An aluminium piston, 24.2 mm across, slides 5.1 mm at up to 500 mm/s in a greased, hard-anodised 25 mm bore, and the two metals must never rub. The part rides on an 18.8 mm seat, slipped on from its open end, in a space 2.8 mm wide between a magnet and the next piston half. Sideways load is light, temperature runs from -20 to 80 °C, PTFE and copper-based metals are not allowed, and the yearly need is 5,000.

Acetal slides well on an anodised bore with a little grease and moulds accurately, so it suits a light guide. The ring is 24.9 outside, 18.9 inside and 2.5 wide. It touches the bore after 0.1 mm of sideways movement, when the metal still has 0.3 to go.

Acetal grows far more than aluminium. Between 20 and 80 °C the outer edge lengthens by about 78 × 0.00011 × 60 = 0.5 mm. A closed ring would grow toward the bore, so I split it with a 1.5 mm gap that takes up the growth.

Two flats, 0.5 deep, lie at the split and opposite it. The gate goes into the far one, so its stub stays below the running face, and the corners of the split stand clear of the bore. Both outer edges have 0.3 chamfers, so they don't scrape the grease away.

The part in build123d (millimetres):

```python
"""Guide ring. It keeps the piston's aluminium off the bore."""

from build123d import *

BORE = 25
LEAD_IN = 0.3
MAGNET_ID = 19
CARRIER_D = MAGNET_ID - 0.2
GUIDE_OD, GUIDE_ID, GUIDE_W = BORE - 0.1, CARRIER_D + 0.1, 2.5
GUIDE_SPLIT = 1.5  # takes up the acetal's growth with heat
GUIDE_FLAT_R = GUIDE_OD / 2 - 0.5  # one flat at the gate and one at the split


def section(*points, plane=Plane.XZ):
    """Half section of a round piece, from (diameter, place along the axis) points."""
    return plane * Face(Wire.make_polygon([(d / 2, z) for d, z in points]))


def band(outer, inner, start, width, plane=Plane.XZ):
    """Half section of a plain ring, step or groove."""
    return section((inner, start), (outer, start), (outer, start + width), (inner, start + width), plane=plane)


def rims(piece, *places):
    """The circular edges at the given (diameter, z) places."""
    circles = piece.edges().filter_by(GeomType.CIRCLE)
    return [e for e in circles if any(abs(2 * e.radius - d) < 1e-3 and abs(e.arc_center.Z - z) < 1e-3 for d, z in places)]


with BuildPart() as ring:
    revolve(band(GUIDE_OD, GUIDE_ID, 0, GUIDE_W), Axis.Z)
    chamfer(rims(ring, (GUIDE_OD, 0), (GUIDE_OD, GUIDE_W)), LEAD_IN)
    with BuildSketch():
        with PolarLocations(GUIDE_FLAT_R, 2):
            Rectangle(GUIDE_W, GUIDE_OD / 2, align=(Align.MIN, Align.CENTER))
        Rectangle(GUIDE_OD, GUIDE_SPLIT, align=(Align.MAX, Align.CENTER))
    extrude(amount=GUIDE_W, mode=Mode.SUBTRACT)

result = ring.part
```
